A 5 t floor jack rolls at the rear on two swivel castors, outboard of its frame. This bracket carries the left one from the frame's side plate.

Datums: the castor's vertical swivel axis, its mounting face, and the outer face of the side plate (10 mm structural steel).
- The swivel axis is 76 mm out from the plate.
- The castor's top plate is 69 mm fore and aft by 84 mm across, with four M6 bolts at 55 × 70 mm.
- Load: 7.4 kN upward, at a wheel that can swing 35 mm off the axis.
- The castor needs a clear radius of 66 mm from 30 mm below the mounting face downward, shrinking above that level from 45 mm to 34 mm at 11 mm below the face.
- A 6 mm gusset, 36 mm deep at the plate, is welded underneath, 39 to 45 mm behind the axis.
- Nothing may reach further than 165 mm from the plate.
- Wet, gritty floors; 600 a year.

With the wheel swung outward, the plate joint sees 7.4 kN × 111 mm = 821 N m. A flat 84 × 8 mm shelf would be stressed to about 917 MPa. I therefore bend the front edge down into a flange, 44 mm deep at the side plate. At the plate, shelf and flange together see about 147 MPa, before the gusset helps.

The piece is 8 mm S355 in a cold-forming grade, laser cut and bent to a 10 mm inside radius, then milled and drilled. It is welded to the side plate and painted.

The flange's inner face lies 49 mm ahead of the swivel axis, clear of the castor's fork. Lower down the wheel sweeps 66 mm, so the flange's edge steps up sharply between 22 and 30 mm from the plate. From there it tapers to little more than the bend at the outer end, where the bending moment has gone. The weakest section is just past the step, 36 mm from the plate: 7.4 kN × 75 mm = 555 N m on a flange only 21 mm deep. That makes about 313 MPa without the gusset and 185 MPa with it. S355 yields at 355 MPa, so the bracket needs its gusset before it carries the load. Four 6.6 mm holes take the castor's bolts.

The model, in CadQuery:

```python
"""Left castor bracket."""

import cadquery as cq

BACK = (-1, 0, 0)
SIDE_T = 10
INSIDE = 74
OUTSIDE = INSIDE + SIDE_T
CASTOR_X = 281
CASTOR_Y = 160
CASTOR_HOLES = (55, 70)
WING_T, WING_REAR, WING_BEND, WING_HOLE = 8, 236, 320, 6.6
WING_REACH = (118, 127, 114)  # of a castor bracket at its rear, middle and front
WING_FLANGE = ((0, 34), (22, 32), (30, 12), (WING_REACH[2], 1))  # reach, depth under the bend


def bend_radius(t):
    return round(1.25 * t)


def wing_top():
    """The flat top of a castor bracket, from the start of its bend and from the side plate."""
    rear = WING_REAR - WING_BEND
    return (
        cq.Workplane("XY")
        .moveTo(rear, 0)
        .lineTo(0, 0)
        .lineTo(0, WING_REACH[2])
        .threePointArc((rear / 2, WING_REACH[1]), (rear, WING_REACH[0]))
        .close()
        .center(CASTOR_X - WING_BEND, CASTOR_Y - OUTSIDE)
        .rarray(*CASTOR_HOLES, 2, 2)
        .circle(WING_HOLE / 2)
        .extrude(WING_T)
    )


def wing_flange(r):
    """The flange of a castor bracket, with its free edge rounded at the two inner corners."""
    (_, (y1, d1), (y2, d2), _) = WING_FLANGE
    corners = cq.selectors.BoxSelector(
        (r - 1, y1 - 1, -r - d1 - 1), (r + WING_T + 1, y2 + 1, -r - d2 + 1)
    )
    return (
        cq.Workplane(cq.Plane((r + WING_T, 0, -r), (0, 1, 0), BACK))
        .polyline([(0, 0), *WING_FLANGE, (WING_REACH[2], 0)])
        .close()
        .extrude(WING_T)
        .edges("|X")
        .edges(corners)
        .fillet(10)
    )


r = bend_radius(WING_T)
bend = (
    cq.Workplane("YZ")
    .rect(WING_REACH[2], WING_T, centered=False)
    .revolve(90, (0, -r), (1, -r))
)

result = wing_top().union(bend).union(wing_flange(r))
```
